- Foot on each end of a drone's two landing skids; the aircraft comes down on these four.
- The skid is a 20 mm aluminium tube, cut square. The foot is pushed on by hand and must stay on without glue.
- A bracket near the middle of the skid reaches 14.5 mm below the tube's axis. The feet should touch level ground before it does; if they carried the full weight, the skid would bend by 2 to 3 mm.
- Load: about 74 N each at rest with the heaviest payload, and about 150 N in a hard landing, with some scraping.
- Stubble, ash, dew and sun.
- 600 a year.

EPDM stands sun and weather, and a stretched rubber sleeve holds itself on. The bore is 19.2 mm, so a 20 mm tube stretches it by 0.8 mm, over 44 mm of length. A 1 mm flare at the mouth starts it on the tube.

Two ribs carry the load, each 31 mm across, one at either end of the cap. Their 15.5 mm radius lets them touch level ground 1 mm before the bracket; once skid and rubber have given that much, the bracket shares the load. Between them the cap narrows to 25 mm, which saves rubber where nothing touches the ground. The closed end is 4 mm thick, because the tube's sawn edge bears on it from inside.

It is pressed in a split mould round a core that draws out of the mouth. The waist is no undercut there, as the mould opens sideways.

CAD program (CadQuery, mm):

```python
"""Skid cap."""

import cadquery as cq

SKID_D = 20
SKID_CAP_D, SKID_CAP_L, SKID_CAP_END = 31, 48, 4

rib, waist, bore, mouth = SKID_CAP_D / 2, 12.5, SKID_D / 2 - 0.4, SKID_CAP_END - SKID_CAP_L

# A half section (radius, z), revolved about z.
part = (
    cq.Workplane("XZ")
    .polyline([
        (0, 0), (bore, 0), (bore, mouth + 1), (bore + 1, mouth),
        (rib, mouth), (rib, mouth + 12), (waist, mouth + 16),
        (waist, SKID_CAP_END - 16), (rib, SKID_CAP_END - 12), (rib, SKID_CAP_END), (0, SKID_CAP_END),
    ])
    .close()
    .revolve(360, (0, 0, 0), (0, 1, 0))
)

# Round the ribs and the waist, then the closed end.
part = (
    part.edges("%CIRCLE")
    .filter(lambda e: e.radius() > bore + 2 and e.Center().z < 0)
    .fillet(3)
)
part = part.faces(">Z").edges().fillet(4)

result = part
```
